Each cylinder of a small air slide needs a closure at its front that guides the piston rod, seals the bore and ends the outward stroke. Measured inwards from the body's front face, the mouth is 13 mm wide for 5.2 mm, then a cone at 30 degrees to the axis leads into a 12.6 mm bore; a circlip and a 2 mm support ring hold the closure from outside, the ring's inner face lying 4.3 mm deep, and the rod's stop pad (8.4 mm across its flat) must be met at 16.1 mm. The rod measures 5.96 mm and its bought seal 6 x 9 x 2.5 mm, the air reaches 0.7 MPa with 1.05 MPa in proof, a stop blow is 250 N, and 4,000 closures are needed a year.

The two given depths set the length: 16.1 - 4.3 = 11.8 mm. I turn it from 6061-T6 bar and anodise it. The 6 mm rod bearing and the 9 x 2.8 mm seal pocket are cut in one chucking, so the seal runs true to the rod. Behind the pocket 8.7 mm remains for the bearing, nearly one and a half rod diameters.

The body is 12.52 mm, an easy push into the 12.6 mm bore. An 11 x 1 mm O-ring sits in an 11 mm groove; the 0.8 mm of room squeezes it by a fifth.

A 12.9 mm flange with a matching cone keeps the cover from sliding inwards. It stays 0.2 mm clear of the body's cone, so the circlip can always enter its groove. Air and stop blows both push outwards, against the clip. The inner end is flat round a 0.3 mm chamfer and gives the pad a contact ring from 6.6 to 8.4 mm.

CAD program (OpenSCAD, mm):

```openscad
// Rod cover. z runs outwards from its inner face, which lies 16.1 mm inside the body's front face.

$fn = 96;

LEAD = 0.3;  // chamfer at the mouths of holes and seats, and on the edges of blocks
BURR = 0.2;  // chamfer on the flange's outer edge
STROKE = 30;
EXTENDED = 11.5;  // how far the table stands out
TABLE_HOME = 2;  // the table's rear face when retracted
TABLE_X = TABLE_HOME + EXTENDED;
BODY_L = 71;
CLOSURE_DEPTH = 5;
MOUTH_D = 13;
SEAL_LEAD_ANGLE = 30;  // the cone that leads the seals in and seats the closures
SEAL_LEAD = 0.5 / tan(SEAL_LEAD_ANGLE);  // its length for each mm of diameter
CLIP_GROOVE_W = 1.1;
CLIP_EDGE = 1.2;
CLIP_SEAT = CLIP_EDGE + CLIP_GROOVE_W;
COVER_BORE = 12.6;  // the body's bore round the cover
TABLE_L = 71;
PLATE_X = TABLE_X + TABLE_L;
ROD_D = 6;
ROD_L = 49;
ROD_BUMPER_T = 2;
PLUG_PLAY = 0.08;  // head caps and rod covers
FLANGE_D = 12.9;  // rod covers and seal supports
RING_GROOVE_D = 11;
RING_GROOVE_W = 1.3;
RING_GROOVE_AT = 1.2;
SUPPORT_T = 2;
ROD_SEAL_OD = 9;
ROD_SEAL_ROOM = 2.8;
BUSH_FLOAT = 0.2;
BUSH_PILOT = 0.8;  // the rod's end sits in this recess
BUSH_COLLAR = 1.8;
BUSH_X = PLATE_X - BUSH_FLOAT / 2 - BUSH_COLLAR;
ROD_X = BUSH_X + BUSH_PILOT - ROD_L;  // the rod's shoulder
COVER_X = ROD_X + ROD_BUMPER_T + STROKE - EXTENDED;  // the rod bumper meets it at the end of the stroke
COVER_L = BODY_L - CLIP_SEAT - SUPPORT_T - COVER_X;

// A solid of revolution about z through [diameter, z].
module turned(profile) {
    rotate_extrude()
        polygon([for (p = profile) [p[0] / 2, p[1]]]);
}

d = COVER_BORE - PLUG_PLAY;
cone = COVER_L - (CLOSURE_DEPTH - CLIP_SEAT - SUPPORT_T);

// Outside, from the inner face: O-ring groove, seat cone and flange.
COVER_PROFILE = [
    [d - 2 * LEAD, 0],
    [d, LEAD],
    [d, RING_GROOVE_AT],
    [RING_GROOVE_D, RING_GROOVE_AT],
    [RING_GROOVE_D, RING_GROOVE_AT + RING_GROOVE_W],
    [d, RING_GROOVE_AT + RING_GROOVE_W],
    [d, cone - (MOUTH_D - d) * SEAL_LEAD],
    [FLANGE_D, cone - (MOUTH_D - FLANGE_D) * SEAL_LEAD],
    [FLANGE_D, COVER_L - BURR],
    [FLANGE_D - 2 * BURR, COVER_L]
];

// Bore, from the outer face down: rod seal's room and rod hole.
BORE_PROFILE = [
    [ROD_SEAL_OD + 2 * LEAD, COVER_L],
    [ROD_SEAL_OD, COVER_L - LEAD],
    [ROD_SEAL_OD, COVER_L - ROD_SEAL_ROOM],
    [ROD_D, COVER_L - ROD_SEAL_ROOM],
    [ROD_D, LEAD],
    [ROD_D + 2 * LEAD, 0]
];

turned(concat(COVER_PROFILE, BORE_PROFILE));
```
